Two 42-way sockets bring power and signals into the base of a welding robot; this panel carries them and closes the cable room behind. Measured from the middle of the base's bottom edge, the cast face is 200 mm wide, narrowing to 193 mm at its top, and 130 mm high, with a 148 × 92 mm opening centred 65 mm up and M5 threads 84 mm to each side at heights of 18, 65 and 112 mm; the sockets sit 38 mm to each side at 65 mm, each with a 43 × 93 mm flange, M4 clearance holes at 32 × 83 mm and a 34 × 64 mm insert that reaches 10 mm behind the flange. Plugs are latched on by hand, a socket must be replaceable from outside in a dusty welding shop, and 1,500 panels are needed a year.

The panel has to bridge a 148 × 92 mm opening and hold two sockets that can be changed from outside. I cut it from 4 mm DC01 sheet by laser, 186 × 114 mm, so that it laps the casting by 19 mm at the sides and 11 mm above and below.

The thickness comes from the socket screws. They thread straight into the panel, and 4 mm gives an M4 more than five turns, so there are no loose nuts in the cable room. The eight holes are tapped after cutting.

Each window is 36 × 66 mm, 1 mm clear of the insert all round. The socket's flange still covers it by 3.5 mm at the sides, and 6.5 mm of sheet remains between window and thread. Six 5.5 mm holes take the M5 screws. The panel stays flat, is tumbled to break its edges, and is painted against rust.

CAD program (build123d, mm):

```python
"""Connector panel."""

import math
from collections import namedtuple
from build123d import *

def sin(degrees):
    return math.sin(math.radians(degrees))


def tan(degrees):
    return math.tan(math.radians(degrees))


def grid(us, vs):
    return [(u, v) for u in us for v in vs]


def on_x(x, spots):
    return [Vector(x, y, z) for y, z in spots]


def point(frame, *xyz):
    return (frame * Location(Vector(*xyz))).position


def heading(frame, *xyz):
    return point(frame, *xyz) - frame.position


def standing(origin, z_dir, x_dir):
    return Location(Plane(origin, x_dir, z_dir))


X = Vector(1, 0, 0)
Y = Vector(0, 1, 0)
HOME = Location()
Thread = namedtuple("Thread", "pitch core clear head key flats hex_high")  # ISO 261, 273, 4762, 4017
METRIC = {3: Thread(0.5, 2.5, 3.4, 5.5, 2.5, 5.5, 2), 4: Thread(0.7, 3.3, 4.5, 7, 3, 7, 2.8), 5: Thread(0.8, 4.2, 5.5, 8.5, 4, 8, 3.5),
          6: Thread(1, 5, 6.6, 10, 5, 10, 4), 8: Thread(1.25, 6.8, 9, 13, 6, 13, 5.3), 10: Thread(1.5, 8.5, 11, 16, 8, 16, 6.4),
          12: Thread(1.75, 10.2, 13.5, 18, 10, 18, 7.5), 14: Thread(2, 12, 15.5, 21, 12, 21, 8.8), 16: Thread(2, 14, 18, 24, 14, 24, 10)}


class Screws(namedtuple("Screws", "points way size length grip through kind lock washer", defaults=(0, 0, "Screw", "thread lock", 0))):
    """Screws that enter their thread at points, heads toward way, clamping a grip with its washer; through: the wall, if the hole passes it."""

    def seen_from(self, frame):
        back = frame.inverse()
        return self._replace(points=[point(back, p) for p in self.points], way=heading(back, self.way))

    @property
    def name(self):
        locked = self.lock and (0 < self.grip < self.size or self.kind in ("Set screw", "Grease plug"))
        return f"{self.kind} M{self.size}x{self.length}" + (f", {self.lock}" if locked else "")

    def spots(self, frame=HOME):
        return [(p.X, p.Y) for p in self.seen_from(frame).points]

    @property
    def thread_depth(self):
        return self.through or math.ceil(self.length - self.grip + 2 * METRIC[self.size].pitch)

    @property
    def drill_depth(self):
        return self.through or self.thread_depth + 2 * METRIC[self.size].pitch


TAPPED_PLATE = 4
BOX_BACK = -295
SOCKET_Y = 38
SOCKET_Z = 65
SOCKET_WINDOW = (36, 66)
PANEL_AT = standing((BOX_BACK, 0, 0), -X, -Y)
PANEL_SCREWS = Screws(on_x(BOX_BACK, grid((-84, 84), (18, SOCKET_Z, 112))), -X, 5, 12, TAPPED_PLATE)
SOCKETS_AT = [standing((BOX_BACK - TAPPED_PLATE, y, SOCKET_Z), -X, -Y) for y in (-SOCKET_Y, SOCKET_Y)]
SOCKET_HOLES = grid((-16, 16), (-41.5, 41.5))
SOCKET_SCREWS = Screws([point(at, *spot) for at in SOCKETS_AT for spot in SOCKET_HOLES], -X, 4, 8, 4, TAPPED_PLATE)
CUT = Mode.SUBTRACT


def outline(corners):
    """A face inside corners (u, v), or (u, v, radius) where they are rounded."""
    spots, turns = [Vector(c[0], c[1]) for c in corners], []
    for k, corner in enumerate(corners):
        here = spots[k]
        if len(corner) < 3 or not corner[2]:
            turns.append([here])
            continue
        back, on = (spots[k - 1] - here).normalized(), (spots[(k + 1) % len(spots)] - here).normalized()
        half, radius = back.get_angle(on) / 2, corner[2]
        turns.append([here + back * radius / tan(half), here + (back + on).normalized() * (radius / sin(half) - radius), here + on * radius / tan(half)])
    edges = []
    for turn, following in zip(turns, turns[1:] + turns[:1]):
        if len(turn) == 3:
            edges.append(Edge.make_three_point_arc(*turn))
        if (following[0] - turn[-1]).length > 1e-6:
            edges.append(Edge.make_line(turn[-1], following[0]))
    face = Face(Wire(edges))
    return face if face.normal_at().Z > 0 else outline(corners[::-1])


def rect(u0, v0, u1, v1, radius=0):
    return outline([(u0, v0, radius), (u1, v0, radius), (u1, v1, radius), (u0, v1, radius)])


def oblong(wide, high, radius=0, at=(0, 0), angle=0):
    return Pos(*at) * Rot(0, 0, angle) * rect(-wide / 2, -high / 2, wide / 2, high / 2, radius)


def disc(d, at=(0, 0)):
    return Face(Wire.make_circle(d / 2, Plane((*at, 0))))


def discs(d, spots):
    return [disc(d, spot) for spot in spots]


def pierced(face, *holes):
    return face.cut(*holes).faces()[0]


def screw_holes(screws, at=HOME):
    return discs(METRIC[screws.size].clear, screws.spots(at))


def rods(points, way, d, length, mode=Mode.ADD):
    add([Solid.make_cylinder(d / 2, length, Plane(p, z_dir=way)) for p in points], mode=mode)


def tap(*patterns, at=HOME):
    for screws in (pattern.seen_from(at) for pattern in patterns):
        rods(screws.points, -screws.way, screws.size, screws.thread_depth, CUT)
        if not screws.through:
            rods(screws.points, -screws.way, METRIC[screws.size].core, screws.drill_depth, CUT)


def connector_panel_flat():
    windows = [oblong(*SOCKET_WINDOW, 3, (y, SOCKET_Z)) for y in (-SOCKET_Y, SOCKET_Y)]
    return pierced(oblong(186, 114, 6, (0, SOCKET_Z)), *windows, *screw_holes(PANEL_SCREWS, PANEL_AT))


with BuildPart() as panel:
    extrude(connector_panel_flat(), TAPPED_PLATE)
    tap(SOCKET_SCREWS, at=PANEL_AT)

result = panel.part
```
